The rear end piece of a servo motor carries the rear bearing, encoder and connectors. Datum: its joint face on the shaft axis; x is to the right as seen from the housing, y up.

- Housing: 130.5 mm bore, M4 threads at (±64.7, ±42) and (±42, ±64.7), 3 mm dowel at (29.7, -63.6), 2 mm sealing cord.
- Steel bearing bush, 60.1 mm outside, from 12 mm in front to 4.5 mm behind.
- Bearing preload washer inside the bush, 51 x 42 mm, 125 N, seated 4.5 mm behind; the 16 mm encoder shaft passes through the middle.
- Encoder, 50 mm across: M3 screws at (±35, 0), 16 mm behind; it reaches 39 mm behind.
- Connectors on top: one at x = -15, 20.5 mm behind, M3 on a 32 mm square, 24 mm harness passage; one at x = 20.3, 22 mm behind, M2.5 on 19.8 mm, 14 mm passage.
- Stator sockets at 43.5 mm radius reach 10 mm behind: 19 x 8 mm at 207 degrees, 10 x 6 mm at 27 degrees.
- Rear cover: 128.6 mm lip, eight M4 screws at (±63.6, ±29.7) and (±29.7, ±63.6), 2 mm cord.
- An M4 earth point.
- 125 °C; 3,000 a year.

Bearing, encoder and connectors all meet here, so one casting that locates them is better than brackets. A356 from a gravity die suits the volume and machines cleanly.

A 3.5 mm web divides the part. In front of it a ribbed boss holds the bush in a 60 mm seat, with 0.10 mm of interference so that it stays tight when hot. Behind it is the encoder room. The bell is 41 mm deep, which leaves 2 mm behind the encoder.

Two windows in the web give the sockets 2 mm of play all round, so the bell slides on over a wired stator. Posts rise from the web to one plane, 16 mm behind the joint, for the encoder and earth screws; one turning cut faces them all.

The outside is an octagon with a lobe at each cover screw. Its top rises to a flat 74.3 mm above the axis, about 71 mm wide, which seats both connectors side by side. The harness plugs pass down through holes in this flat.

The part in build123d (millimetres):

```python
"""End bell."""

import functools
import math
from build123d import *

FLANGE_T = 14
HOUSING_L = 268
HOUSING_HALF = 70.5
RIB_OUTER, RIB_INNER = 46.5, 35.3
CORNER_WALL = 53
GROOVE_X, GROOVE_Y = 65, 27.8
SIDE_FLAT = 16.3
RIB_SCREW = (64.7, 42)
REAR_SEAT_D = 130.5
BELL_PIN = (3, 16)
PIN_PLAY = 0.2
SPIGOT_L, SPIGOT_BORE, SPIGOT_PLAY = 7, 120, 0.04
SEAL_GROOVE_AT, SEAL_GROOVE_W, SEAL_GROOVE_DEPTH = 2, 2.7, 1.55
LEAD_IN = 0.5
STOCK = 1
BELL_L, BELL_PLATE = 41, 4.5
BELL_HALF_ROOT, BELL_HALF = 71.2, 69.7
OCTAGON_DIAGONAL, LOBE_HALF, LOBE_R = 68.5, 35.5, 6
PAD_Y = 74.3
COVER_SCREW = (63.6, 29.7)
COVER_SEAT_D = 128.8
COVER_SEAT_L = 4.5
COVER_SEAL_D, COVER_SEAL_DEPTH = 133.8, 1.5
BELL_WEB, BELL_BORE = 3.5, 30
WINDOW_PLAY = 2  # round each socket of the stator
POST_Z, ENCODER_POST_X, EARTH_POST = -16, 35, (-44, 22)
SOCKET_R = 43.5
WINDING_SOCKET, THERMAL_SOCKET = (207, 19, 8), (27, 10, 6)  # angle, width, thickness
REAR_BEARING = (25, 52, 15)
REAR_BEARING_Z = -285
REAR_BUSH_D = 60
POWER = dict(at=(-15, -20.5), square=38, plate=5, seat=5, screws=32, screw=3, screw_l=10, collar_d=38, collar_h=13, bore=20, passage=24, spigot=29,
             axis=41, room=33, shell_end=46.5, thread=40, pitch=1.5, tip=72, insert=(34, 56), swing=-180, turn=-7)
FEEDBACK = dict(at=(20.3, -22), square=25, plate=5, seat=5, screws=19.8, screw=2.5, screw_l=10, collar_d=22, collar_h=11, bore=10, passage=14, spigot=17,
                axis=28, room=18, shell_end=21, thread=23, pitch=1, tip=40, insert=(17, 30), swing=180, turn=0)
HOUSING_Z = -FLANGE_T
BELL_Z = HOUSING_Z - HOUSING_L
REAR_SHOULDER_Z = REAR_BEARING_Z + REAR_BEARING[2]
BELL_BOSS_H = REAR_SHOULDER_Z - BELL_Z
BELL_PIN_AT, BELL_PIN_DEPTH = (COVER_SCREW[1], -COVER_SCREW[0]), BELL_PIN[1] / 2 + 1.5
COARSE = {2.5: 0.45, 3: 0.5, 4: 0.7, 5: 0.8, 8: 1.25, 12: 1.75}
COVER_TAP = (4, 9.5, 11)
EARTH_TAP = (4, 8.2, 9.4)
POST_TAP = (3, 7, 8)
PAD_TAP = (5.8, 6.6)
CLEARANCE = {2.5: 2.9, 3: 3.4, 4: 4.5, 5: 5.5}
DRILL_POINT = 140
ON_FLOOR = (Align.CENTER, Align.CENTER, Align.MIN)
HANGING = (Align.CENTER, Align.CENTER, Align.MAX)


def eight(spot):
    """A spot and its images in the axes and diagonals, counter-clockwise."""
    a, b = spot
    return [(a, b), (b, a), (-b, a), (-a, b), (-a, -b), (-b, -a), (b, -a), (a, -b)]


def four(half):
    return [(half, half), (-half, half), (-half, -half), (half, -half)]


def all_round(quarter):
    """The corners of the first quadrant, mirrored into a whole outline."""
    upper = quarter + [(-x, y, r) for x, y, r in quarter[::-1]]
    return upper + [(x, -y, r) for x, y, r in upper[::-1]]


def profile(corners, plane=Plane.XY):
    """A face through corners (x, y) or (x, y, radius)."""
    points, runs = [Vector(c[0], c[1]) for c in corners], []
    for k, here in enumerate(points):
        radius = corners[k][2] if len(corners[k]) > 2 else 0
        back, on = (points[k - 1] - here).normalized(), (points[(k + 1) % len(points)] - here).normalized()
        half = math.radians(back.get_angle(on)) / 2
        reach, sag = radius / math.tan(half), radius / math.sin(half) - radius
        runs.append([here + back * reach, here + (back + on).normalized() * sag, here + on * reach] if radius else [here])
    edges = []
    for run, following in zip(runs, runs[1:] + runs[:1]):
        edges += [Edge.make_three_point_arc(*run)] if len(run) > 1 else []
        edges.append(Edge.make_line(run[-1], following[0]))
    return plane * Face(Wire(edges))


def section(corners):
    """A half section (radius, z) to revolve about z."""
    return profile(corners, Plane.XZ)


def point_of(diameter):
    return diameter / 2 / math.tan(math.radians(DRILL_POINT / 2))


@functools.cache
def tapped(thread, depth, full):
    """A blind tapped hole that runs down from z = 0."""
    core = round((thread - COARSE[thread]) * 20) / 20
    corners = [(0, 0), (thread / 2, 0), (thread / 2, -depth), (core / 2, -depth), (core / 2, -full), (0, -full - point_of(core))]
    return Solid.revolve(section(corners), 360, Axis.Z)


@functools.cache
def drilled(diameter, depth):
    """A blind hole that runs down from z = 0."""
    return Solid.revolve(section([(0, 0), (diameter / 2, 0), (diameter / 2, -depth), (0, -depth - point_of(diameter))]), 360, Axis.Z)


def from_behind(spots, z):
    """Places on a face that looks toward -z."""
    return [Location((x, y, z), (180, 0, 0)) for x, y in spots]


def on_top(x, y, z):
    """A place on a face that looks up, its x toward the shaft end."""
    return Location(Plane((x, y, z), x_dir=(0, 0, 1), z_dir=(0, 1, 0)))


def at_socket(size, z=0):
    """The place of a socket of the stator; its x points outward."""
    return Rot(0, 0, size[0]) * Pos(SOCKET_R, 0, z)


def on_pad(size):
    return on_top(size["at"][0], PAD_Y, size["at"][1])


def housing_corners(half=HOUSING_HALF, grow=0, grooved=True):
    groove = [(half, SIDE_FLAT, 3), (GROOVE_X, GROOVE_Y, 1.5), (half, RIB_INNER, 1)] if grooved else []
    rib, wall = RIB_OUTER + grow, CORNER_WALL + grow / 2
    return all_round(groove + [(half, rib, 2), (wall, rib, 4), (rib, wall, 4), (rib, HOUSING_HALF + grow, 2.5)])


def octagon_corners(half, grow=0, pad=None):
    """The octagon with a lobe at each cover screw; with pad, its top rises to that height."""
    lobe = LOBE_HALF + grow
    notch = (OCTAGON_DIAGONAL + grow) * math.sqrt(2) - lobe
    corners = all_round([(half, lobe, LOBE_R), (notch, lobe, LOBE_R), (lobe, notch, LOBE_R), (lobe, half, LOBE_R)])
    return [(x, pad, 1) if pad and y == half else (x, y, r) for x, y, r in corners]


def spigot_cut(face, way, seat):
    """What is turned off round a spigot that stands on the face at z = face and points way along z."""
    r, root = (seat - SPIGOT_PLAY) / 2, seat / 2 - SEAL_GROOVE_DEPTH
    far = SEAL_GROOVE_AT + SEAL_GROOVE_W
    corners = [(105, 0), (r, 0), (r, SEAL_GROOVE_AT), (root, SEAL_GROOVE_AT), (root, far), (r, far), (r, SPIGOT_L - LEAD_IN),
               (r - LEAD_IN, SPIGOT_L), (SPIGOT_BORE / 2 - 2, SPIGOT_L), (SPIGOT_BORE / 2 - 2, SPIGOT_L + 2), (105, SPIGOT_L + 2)]
    return section([(x, face + way * z) for x, z in corners])


ENCODER_POSTS = [(ENCODER_POST_X, 0), (-ENCODER_POST_X, 0)]


@functools.cache
def bell_casting():
    """Gravity die casting, parted behind its plate, with its middle still shut."""
    front, parting, end = Plane.XY.offset(STOCK), Plane.XY.offset(-BELL_PLATE), Plane.XY.offset(-BELL_L - STOCK)
    web, room, seat = -BELL_PLATE - BELL_WEB, COVER_SEAT_D / 2 - STOCK, REAR_BUSH_D / 2
    spigot, inner, boss_top = REAR_SEAT_D / 2 + STOCK, SPIGOT_BORE / 2 + 1, BELL_BOSS_H + STOCK
    pad_end, pad_root, lean = PAD_Y + STOCK, PAD_Y + STOCK + 0.6, 0.6
    with BuildPart() as casting:
        loft([profile(housing_corners(grooved=False), front), profile(housing_corners(BELL_HALF_ROOT, 0.3, False), parting)], ruled=True)
        loft([profile(octagon_corners(BELL_HALF_ROOT, lean, pad_root), parting), profile(octagon_corners(BELL_HALF, 0, pad_end), end)], ruled=True)
        loft([profile([(-w, 66), (w, 66), (w, h, 1), (-w, h, 1)], plane)
              for w, h, plane in ((LOBE_HALF + 0.3, pad_end, front), (LOBE_HALF + lean, pad_root, parting))], ruled=True)
        # The housing's side grooves ramp up through the plate and run out along the octagon
        notches = [([(74, 9), (74, 40), (GROOVE_X, GROOVE_Y)], front), ([(74, 4), (74, 41), (70.3, 23.5)], parting),
                   ([(73.4, 4), (73.4, 41), (69.7, 23.5)], end)]
        for sx, sy in four(1):
            loft([profile([(sx * x, sy * y) for x, y in notch], plane) for notch, plane in notches], ruled=True, mode=Mode.SUBTRACT)
        # Encoder room, spigot and bearing boss
        revolve(section([(0, web), (room - 1, web, 2), (room, -BELL_L - STOCK), (0, -BELL_L - STOCK)]), Axis.Z, mode=Mode.SUBTRACT)
        revolve(section([(0, 0), (spigot + 0.3, 0), (spigot + 0.3, STOCK), (spigot, SPIGOT_L + STOCK), (0, SPIGOT_L + STOCK)]), Axis.Z)
        Cylinder(seat + 6, boss_top, align=ON_FLOOR)
        revolve(section([(seat + 4.4, boss_top), (seat + 5.2, -BELL_PLATE, 2), (inner - 0.7, -BELL_PLATE, 2), (inner, SPIGOT_L + STOCK),
                         (inner, boss_top)]), Axis.Z, mode=Mode.SUBTRACT)
        revolve(section([(0, boss_top), (seat - STOCK, boss_top), (seat - STOCK - 0.7, STOCK - BELL_PLATE, 1.5), (0, STOCK - BELL_PLATE)]), Axis.Z, mode=Mode.SUBTRACT)
        with BuildSketch(Plane.XY.offset(-BELL_PLATE - 1)):  # ribs
            with PolarLocations((seat + inner + 4) / 2, 6, start_angle=THERMAL_SOCKET[0] + 30):
                Rectangle(inner - seat - 1, 3.4)
        extrude(amount=4.5, taper=4)
        with Locations([(x, y, POST_Z - STOCK) for x, y in ENCODER_POSTS + [EARTH_POST]]):
            Cone(4, 4.5, web + 1 - POST_Z + STOCK, align=ON_FLOOR)
        with BuildSketch(parting):  # windows for the stator's sockets
            for size in (WINDING_SOCKET, THERMAL_SOCKET):
                with Locations(at_socket(size)):
                    RectangleRounded(size[2] + 2 * WINDOW_PLAY, size[1] + 2 * WINDOW_PLAY, WINDOW_PLAY + 0.5)
        extrude(amount=-BELL_WEB - 0.2, taper=-6, mode=Mode.SUBTRACT)
    return casting.part


seat, bore, mouth, seal = REAR_BUSH_D / 2, BELL_BORE / 2, COVER_SEAT_D / 2, COVER_SEAL_D / 2
with BuildPart() as bell:
    add(bell_casting())
    revolve(spigot_cut(0, 1, REAR_SEAT_D), Axis.Z, mode=Mode.SUBTRACT)
    revolve(section([  # seat of the bearing's bush, shaft passage, tops of the posts, seats of the cover and its O-ring
        (0, 20), (45, 20), (45, BELL_BOSS_H), (seat + LEAD_IN, BELL_BOSS_H), (seat, BELL_BOSS_H - LEAD_IN), (seat, -BELL_PLATE),
        (bore, -BELL_PLATE), (bore, POST_Z), (56, POST_Z), (56, COVER_SEAT_L - BELL_L), (mouth, COVER_SEAT_L - BELL_L),
        (mouth, COVER_SEAL_DEPTH - BELL_L), (seal, COVER_SEAL_DEPTH - BELL_L), (seal, -BELL_L), (105, -BELL_L),
        (105, -BELL_L - 2), (0, -BELL_L - 2)]), Axis.Z, mode=Mode.SUBTRACT)
    with Locations(on_top(0, PAD_Y, -BELL_L / 2)):
        Box(60, 90, 4, align=ON_FLOOR, mode=Mode.SUBTRACT)
    for size in (POWER, FEEDBACK):
        with Locations(on_pad(size)):
            Cylinder(size["passage"] / 2, 20, align=HANGING, mode=Mode.SUBTRACT)  # the harness's plugs pass here
            with Locations(four(size["screws"] / 2)):
                add(tapped(size["screw"], *PAD_TAP), mode=Mode.SUBTRACT)
    with Locations(eight(RIB_SCREW)):
        Cylinder(CLEARANCE[4] / 2, 12, mode=Mode.SUBTRACT)
    with Locations(BELL_PIN_AT):
        add(drilled(BELL_PIN[0] + PIN_PLAY, BELL_PIN_DEPTH), mode=Mode.SUBTRACT)
    for spots, z, tap in ((eight(COVER_SCREW), -BELL_L, COVER_TAP), (ENCODER_POSTS, POST_Z, POST_TAP), ([EARTH_POST], POST_Z, EARTH_TAP)):
        with Locations(from_behind(spots, z)):
            add(tapped(*tap), mode=Mode.SUBTRACT)

result = bell.part
```
